Please design the axle that joins a driving wheel of a floor robot to the last gear of its gearbox. Measure along the axle from the gear-side face of the main bearing, positive toward the gears.

- Wheel hub, plastic, bore 5.94 mm: −22 to −8
- Main bearing 6 × 13 × 5: −5 to 0; its inner ring is 8.2 mm across
- Gear, plastic, bore 5.92 mm: 0.8 to 10.5
- End bearing 4 × 9 × 4: 11.5 to 15.5; inner ring 5.6 mm across

The wheel, gear and bearings must keep their places along the axle, and nothing may rub on the outer rings. In the worst case the whole loaded robot, 56 N, stands on this wheel, at −15. Peak torque from gear to hub is 1 N·m. Floors are damp. We need 400,000 a year.

The bores set the diameters: 6 mm through hub, main bearing and gear, 4 mm in the end bearing. The length is 37.5 mm.

A collar of 8 mm, 0.8 mm thick, fills the space between main bearing and gear and locates both. It stays inside the 8.2 mm inner ring. At 11.5 the axle steps down to 4 mm. The edge there is tapered to 5.4 mm, so the shoulder touches only the inner ring of the end bearing.

Bending is greatest at the main bearing: 56 N × 12.5 mm = 700 N·mm, over 21.2 mm³ gives 33 MPa. Peak torque adds 1,000 / 42.4 = 24 MPa of shear. Soft steel is enough.

With one collar and one step, the shape suits cold heading, which wastes little steel at 400,000 a year. Knurls under hub and gear carry the torque into the plastic, the bearing seats are ground, and nickel keeps off rust.

The part in CadQuery (millimetres):

```python
"""Axle."""

import cadquery as cq

WALL = 2.0
WHEEL_Y = 116
ARM_Y = 129
ARM_DEPTH = 13.5

LOW = (2.8, 8.2)
AXLE_END, AXLE_COLLAR = WHEEL_Y - ARM_Y - 7, (WALL, LOW[0])


def axle_profile():
    (c0, c1), end = AXLE_COLLAR, ARM_DEPTH + 4
    return [(0, AXLE_END), (2.6, AXLE_END), (3, AXLE_END + 0.5), (3, c0), (4, c0), (4, c1), (3, c1), (3, ARM_DEPTH - 0.3), (2.7, ARM_DEPTH), (2, ARM_DEPTH), (2, end - 0.3), (1.7, end), (0, end)]


def make_axle():
    """Knurled where the hub and the gear are pressed on. It lies along z, positive toward the gears; the gear-side face of the main bearing is at z = 2."""
    return cq.Workplane("XZ").polyline(axle_profile()).close().revolve(360, (0, 0), (0, 1))


result = make_axle()
```
